- Foot of a bench-mounted robot arm. Datum: centre of the underside, z up, connector toward −x.
- Bench: four M8 bolts at 45° to x on Ø148; Ø6 dowels at x −10, y ±73.3.
- Top: a joint stands at z 51.5. Its spigot is Ø89.96 × 6.5. Twelve M4 screws on Ø99, the first 15° from +y, reach 8 mm in. An M3×12 locating screw enters radially from +y, 4 mm below the face, its head seated at radius 54.5.
- Socket: centre z 21, within 85 mm of the axis; flange 34 square × 3, body Ø22 × 20, M3×8 screws on a 25 mm square.
- Underneath: cover Ø130 × 1.5 with four M3 pan heads at 45° to x on Ø120; gasket Ø112/Ø104, squeezed to 2 mm.
- Inside: a slack turn of wires, plus M3 screws at radius 45 for earth (100° from +x toward +y) and tie anchor (on +x).
- Load: 300 N m, twisting or tilting. IP54. 2,000 a year.

Flange, neck, connector block and wire room make one hollow shape open below, which suits a gravity die casting in A356. Draft is 1.5 to 3°, and only the interfaces are milled.

The flange is Ø170 × 22. Tilting by 300 N m about its edge, toward one bolt, puts about 1.2 kN into the farthest M8.

The room is Ø104 at its mouth and 33 mm high, with about 9 mm of wall in the neck. That leaves an 18.5 mm roof. The M4 holes run about 13 mm deep with their drill points, so some 5 mm stays closed beneath them and no water gets in along the threads. An Ø80 opening lets the wires up.

The connector block is 42 mm wide and high, with its face 82 mm from the axis. A 4 mm recess takes the socket's 3 mm flange. The cover's recess is 4.5 mm deep: 1.5 for the sheet and 2.4 for the heads leave 0.6 mm above the bench.

CAD program (CadQuery, mm):

```python
"""Base."""

import math
import cadquery as cq

SHOULDER_HEIGHT = 122
OUT, RIM_D, PORT_ROOM_D = 70.5, 115, 80
# seam
SEAM_CIRCLE, SEAM_COUNT, SEAM_M, SEAM_DEPTH = 99, 12, 4, 10.5
SPIGOT_D, SPIGOT = 90, 7
LOCK_M, LOCK_SCREW, LOCK_AT, LOCK_SEAT = 3, 12, 4, 54.5
GASKET_FITTED = 2
LEAD_IN = 0.5
DECK_DEPTH = 6.5
BASE_D, BASE_T, BASE_EDGE, BASE_NECK_D, BASE_DRAFT = 170, 22, 2, 120, 1.5
BASE_H = SHOULDER_HEIGHT - OUT
BOLT_CIRCLE, BOLT_D, BOLT_SEAT_D, BOLT_SEAT = 148, 8.5, 14, 20
DOWEL_D, DOWEL_ASIDE = 6, 10
BLOCK_W, BLOCK_H, BLOCK_FACE, BLOCK_BLEND, BLOCK_TOP_BLEND, BLOCK_FOOT_BLEND = 42, 42, 82, 12, 1.5, 1
BLOCK_DRAFT = 2
BASE_ROOM_D, BASE_ROOM_H = 104, 33
COVER_D = 130
COVER_RECESS = 4.5
COVER_CIRCLE = 120
COVER_GASKET_D = 112
SOCKET_Z, SOCKET_W, SOCKET_RECESS = 21, 34, 4
SOCKET_D = 22
SOCKET_HOLES = 25
EARTH_R = 45
EARTH_ANGLE = 100
ANCHOR_ANGLE = 0
METRIC = {2: (0.4, 2.4, 3.8, 1.5), 2.5: (0.45, 2.9, 4.5, 2), 3: (0.5, 3.4, 5.5, 2.5), 4: (0.7, 4.5, 7, 3), 6: (1, 6.6, 10, 5)}


def sin(angle):
    return math.sin(math.radians(angle))


def cos(angle):
    return math.cos(math.radians(angle))


def tan(angle):
    return math.tan(math.radians(angle))


def polar(r, angle):
    return (r * cos(angle), r * sin(angle))


def broken(corners):
    """A turned outline of (diameter, z) or (diameter, z, chamfer) corners, as (radius, z) points."""
    points = [cq.Vector(c[0] / 2, c[1]) for c in corners]
    out = []
    for k, (corner, p) in enumerate(zip(corners, points)):
        sides = (points[k - 1], points[(k + 1) % len(points)])
        out += [p + (q - p).normalized() * corner[2] for q in sides] if len(corner) > 2 else [p]
    return [(round(p.x, 4), round(p.y, 4)) for p in out]


def turned(corners):
    """A turned outline, revolved about z."""
    return cq.Workplane("XZ").polyline(broken(corners)).close().revolve(360, (0, 0, 0), (0, 1, 0))


def drill_depth(m, depth):
    return depth + 3 * METRIC[m][0]


def tapped(m, depth):
    """A blind tapped hole, down from z = 0, with the run-out and point of its drill."""
    core, deep = m - METRIC[m][0], drill_depth(m, depth)
    return turned([(0, 0), (m, 0), (m, -depth), (core, -depth), (core, -deep), (0, -deep - core / 2 * tan(20))]).val()


def from_below(z):
    """A workplane that looks down from height z, for holes that go up."""
    return cq.Workplane(cq.Plane((0, 0, z), (1, 0, 0), (0, 0, -1)))


SOCKET_SEAT = cq.Plane((SOCKET_RECESS - BLOCK_FACE, 0, SOCKET_Z), (0, 0, 1), (-1, 0, 0))
BASE_DOWELS = [(-DOWEL_ASIDE, side * math.sqrt(BOLT_CIRCLE**2 / 4 - DOWEL_ASIDE**2)) for side in (1, -1)]


def connector_block():
    """Connector block, blended into the neck in plan."""
    neck, half, back = BASE_NECK_D / 2 - 0.8, BLOCK_W / 2, BASE_D / 2 + 5
    meet = math.degrees(math.asin((half + BLOCK_BLEND) / (neck + BLOCK_BLEND)))
    end = math.degrees(math.acos(BASE_NECK_D / 3 / neck))
    blend_x = -(neck + BLOCK_BLEND) * cos(meet)
    dx, dy = polar(BLOCK_BLEND, 315 - meet / 2)
    # one side of the plan: end of the straight, blend, and arc of the neck
    left = [
        (blend_x, half),
        (blend_x + dx, half + BLOCK_BLEND + dy),
        polar(neck, 180 - meet),
        polar(neck, 180 - (meet + end) / 2),
        polar(neck, 180 - end),
    ]
    right = [(x, -y) for x, y in left]
    upper = (
        cq.Workplane(origin=(0, 0, BOLT_SEAT - 2))
        .moveTo(-back, half)
        .lineTo(-back, -half)
        .lineTo(*right[0])
        .threePointArc(right[1], right[2])
        .threePointArc(right[3], right[4])
        .lineTo(*left[4])
        .threePointArc(left[3], left[2])
        .threePointArc(left[1], left[0])
        .close()
        .extrude(BLOCK_H - BOLT_SEAT + 2, taper=BLOCK_DRAFT)
    )
    upper = upper.faces(">Z").edges().filter(lambda e: abs(e.Center().y) > 1).fillet(BASE_EDGE)
    top = BOLT_SEAT - 2
    foot = half + top * tan(BLOCK_DRAFT)
    lower = (
        cq.Workplane("YZ", origin=(-BLOCK_FACE, 0, 0))
        .polyline([(-foot, 0), (foot, 0), (half, top), (-half, top)])
        .close()
        .extrude(5, both=True)
    )
    return upper.union(lower)


def base_blank():
    """Flange, neck and connector block round a room that is open below."""
    lean = 2 * tan(BASE_DRAFT)
    outside = turned([(0, 0), (BASE_D, 0), (BASE_D - lean * BASE_T, BASE_T, BASE_EDGE), (BASE_NECK_D, BASE_T),
                      (BASE_NECK_D - lean * (BASE_H - BASE_T - BASE_EDGE), BASE_H - BASE_EDGE), (RIM_D, BASE_H), (0, BASE_H)])
    room = turned([(0, 0), (BASE_ROOM_D, 0), (BASE_ROOM_D - 2 * lean * BASE_ROOM_H, BASE_ROOM_H, 1),
                   (PORT_ROOM_D + lean * (BASE_H - BASE_ROOM_H), BASE_ROOM_H), (PORT_ROOM_D, BASE_H), (0, BASE_H)])
    beyond_face = cq.Workplane("YZ", origin=(-BLOCK_FACE, 0, 0)).rect(BASE_D, BASE_D).extrude(-10)
    return (
        connector_block()
        .union(outside)
        .cut(room)
        .cut(beyond_face)
        .edges("%CIRCLE")
        .filter(lambda e: abs(e.Center().z - BLOCK_H) < 0.01 and e.radius() > BASE_ROOM_D / 2)
        .fillet(BLOCK_TOP_BLEND)
        .edges("|X")
        .filter(lambda e: abs(e.Center().z - BASE_T) < 0.01)
        .fillet(BLOCK_FOOT_BLEND)
    )


# spigot bore, seam screw ring and locating screw hole
port_bore = turned([(0, 0), (SPIGOT_D + 2 * LEAD_IN, 0), (SPIGOT_D, -LEAD_IN), (SPIGOT_D, -SPIGOT), (0, -SPIGOT)])
part = (
    base_blank()
    .cut(port_bore.translate((0, 0, BASE_H)))
    .copyWorkplane(cq.Workplane(origin=(0, 0, BASE_H)))
    .polarArray(SEAM_CIRCLE / 2, 180 / SEAM_COUNT, 360, SEAM_COUNT)
    .cutEach(lambda loc: tapped(SEAM_M, SEAM_DEPTH).moved(loc), True)
    .copyWorkplane(cq.Workplane("ZX", origin=(0, LOCK_SEAT + 6, BASE_H - LOCK_AT)))
    .cboreHole(LOCK_M, METRIC[LOCK_M][2] + 0.5, 6, LOCK_SCREW + 6)
)

# flange bolts and dowels
part = (
    part.copyWorkplane(cq.Workplane(origin=(0, 0, BASE_T)))
    .polarArray(BOLT_CIRCLE / 2, 45, 360, 4)
    .cboreHole(BOLT_D, BOLT_SEAT_D, BASE_T - BOLT_SEAT)
    .pushPoints(BASE_DOWELS)
    .hole(DOWEL_D)
)

# cover and its gasket, earth and anchor screws
part = (
    part.cut(cq.Workplane().circle(COVER_D / 2 + 0.25).extrude(COVER_RECESS))
    .cut(cq.Workplane().circle(COVER_GASKET_D / 2 + 0.25).extrude(COVER_RECESS + GASKET_FITTED))
    .copyWorkplane(from_below(COVER_RECESS))
    .polarArray(COVER_CIRCLE / 2, 45, 360, 4)
    .cutEach(lambda loc: tapped(3, DECK_DEPTH).moved(loc), True)
    .copyWorkplane(from_below(BASE_ROOM_H))
    .pushPoints([polar(EARTH_R, -a) for a in (EARTH_ANGLE, ANCHOR_ANGLE)])
    .cutEach(lambda loc: tapped(3, DECK_DEPTH).moved(loc), True)
)

# socket
socket_recess = cq.Workplane(SOCKET_SEAT).rect(SOCKET_W + 1, SOCKET_W + 1).extrude(SOCKET_RECESS).edges("|X").fillet(4.5)
socket_bore = cq.Workplane(SOCKET_SEAT).circle(SOCKET_D / 2 + 0.25).extrude(-(BLOCK_FACE - BASE_ROOM_D / 2 + 2))
part = (
    part.cut(socket_recess)
    .cut(socket_bore)
    .copyWorkplane(cq.Workplane(SOCKET_SEAT))
    .rarray(SOCKET_HOLES, SOCKET_HOLES, 2, 2)
    .cutEach(lambda loc: tapped(3, DECK_DEPTH + 1).moved(loc), True)
)

result = part
```
